Job: the large wheel on the intermediate shaft of a robot's roll drive. Datum: its underside, z = 0, on the shaft's axis.

- Shaft: 8 mm, with two flats 0.5 deep at 0° and 90°, from z = 12 to its end at z = 18.
- Belt: 3GT, 294 long, 9 wide, at z 1 to 10, from a flanged 20-tooth pulley 84.85 mm away; peak pull 100 N.
- Another belt passes overhead from z = 14, one strand on each side; inside it, 16 mm of radius is free.
- Four M4 cap screws lie below the wheel at (±7, ±21). A 3 mm key must reach them with the wheel on, as the shaft's carrier is shifted by up to 2 mm each way to tension a belt.
- The wheel must come off without a puller.
- Yearly need: 300.

Belt and centre distance lead to 60 teeth, a 3:1 step. The wheel is turned from toothed 6061 bar. Its face is 11 mm, 1 mm over the belt on each side, without flanges, since the small pulley guides the belt.

An 18 mm hub rises 7 mm between the strands of the upper belt, with 7 mm of air round it. It takes two M4 set screws, which press on the shaft's flats. At peak they must pass 100 N x 28.65 mm = 2.9 N m. That is the price of a wheel that comes off with one key, so they go in with thread locker.

Four 7 mm holes let the key down to the screws, and leave it about 1.7 mm to each side as the carrier moves; for the last 0.3 mm of travel the wheel stays on and is turned a little, by up to about 5°, for one screw after the other. At 2 mm of shift the screws lie √(5² + 21²) = 21.6 mm and √(9² + 21²) = 22.8 mm from the shaft's axis, and the holes 22.1 mm, so a hole turned to its screw is at most 0.7 mm off centre. They can't be much larger: 1.5 mm of metal is left to the tooth roots.

The model, in FreeCAD:

```python
"""Idler wheel."""

import math

import FreeCAD as App
import Part
from FreeCAD import Vector

FIRST_BELT, FIRST_TEETH = (3, 294, 9), (20, 60)
PITCH_LINE = 0.381
TOOTH_DEPTH, TOOTH_TIP_R, TOOTH_FLANK_R, TOOTH_FLANK_AT, TOOTH_ROOT_R = 1.14, 0.85, 1.52, 0.61, 0.25  # the 3GT tooth, which the grooves follow
SET_SCREW_ANGLES = (0, 90)
WHEEL_FACE, WHEEL_HUB, WHEEL_HUB_D = 11, 7, 18
BEARING_ID = 8
IDLER_SCREWS, WHEEL_HOLE_D = [(x, y) for x in (-7, 7) for y in (-21, 21)], 7  # a key reaches them through the wheel


def polar(radius, angle):
    return radius * math.cos(math.radians(angle)), radius * math.sin(math.radians(angle))


def pitch_r(belt, teeth):
    return belt[0] * teeth / (2 * math.pi)


def tip_r(belt, teeth):
    return pitch_r(belt, teeth) - PITCH_LINE


def unit(v):
    return Vector(v).normalize()


def rotate_z(v, angle):
    return App.Rotation(Vector(0, 0, 1), angle).multVec(v)


def disc(d, z0, z1, at=(0, 0)):
    return Part.makeCylinder(d / 2, abs(z1 - z0), Vector(*at, min(z0, z1)))


def groove_side(tip):
    """Three arcs, each (start, middle, end), from the bottom of a groove that lies on x to the land beside it."""
    bottom = Vector(tip - TOOTH_DEPTH + TOOTH_TIP_R, 0, 0)
    side = Vector(bottom.x + math.sqrt((TOOTH_FLANK_R - TOOTH_TIP_R) ** 2 - TOOTH_FLANK_AT**2), -TOOTH_FLANK_AT, 0)
    turn = math.acos((side.Length**2 + (tip - TOOTH_ROOT_R) ** 2 - (TOOTH_FLANK_R + TOOTH_ROOT_R) ** 2) / (2 * side.Length * (tip - TOOTH_ROOT_R)))
    edge = rotate_z(unit(side), math.degrees(turn)) * (tip - TOOTH_ROOT_R)

    def arc(centre, r, a, b):
        return [centre + unit(way) * r for way in (a, unit(a) + unit(b), b)]

    return [
        arc(bottom, TOOTH_TIP_R, Vector(-1, 0, 0), bottom - side),
        arc(side, TOOTH_FLANK_R, bottom - side, edge - side),
        arc(edge, TOOTH_ROOT_R, side - edge, edge),
    ]


def pulley_section(belt, teeth):
    """The section of 3GT pulley bar."""

    def flip(p):
        return Vector(p.x, -p.y, 0)

    tip = tip_r(belt, teeth)
    low, *side = groove_side(tip)
    land = [side[-1][-1], Vector(*polar(tip, 180 / teeth), 0), rotate_z(flip(side[-1][-1]), 360 / teeth)]
    arcs = [*([flip(p) for p in a[::-1]] for a in side[::-1]), [flip(low[-1]), low[0], low[-1]], *side, land]
    edges = [Part.Arc(*(rotate_z(p, 360 * k / teeth) for p in a)).toShape() for k in range(teeth) for a in arcs]
    return Part.Face(Part.Wire(edges))


def toothed(belt, teeth, z0, z1):
    section = pulley_section(belt, teeth).translated(Vector(0, 0, z0))
    return section.extrude(Vector(0, 0, z1 - z0))


wheel = toothed(FIRST_BELT, FIRST_TEETH[1], 0, WHEEL_FACE)
wheel = wheel.fuse(disc(WHEEL_HUB_D, WHEEL_FACE, WHEEL_FACE + WHEEL_HUB)).removeSplitter()
wheel = wheel.cut(disc(BEARING_ID, 0, WHEEL_FACE + WHEEL_HUB))
for at in IDLER_SCREWS:
    wheel = wheel.cut(disc(WHEEL_HOLE_D, 0, WHEEL_FACE, at))
for angle in SET_SCREW_ANGLES:
    start = Vector(*polar(WHEEL_HUB_D / 2, angle), WHEEL_FACE + WHEEL_HUB / 2)
    inward = Vector(*polar(-1, angle), 0)
    wheel = wheel.cut(Part.makeCylinder(4 / 2, WHEEL_HUB_D / 2 - 2, start, inward))

result = wheel
Part.show(result)
```
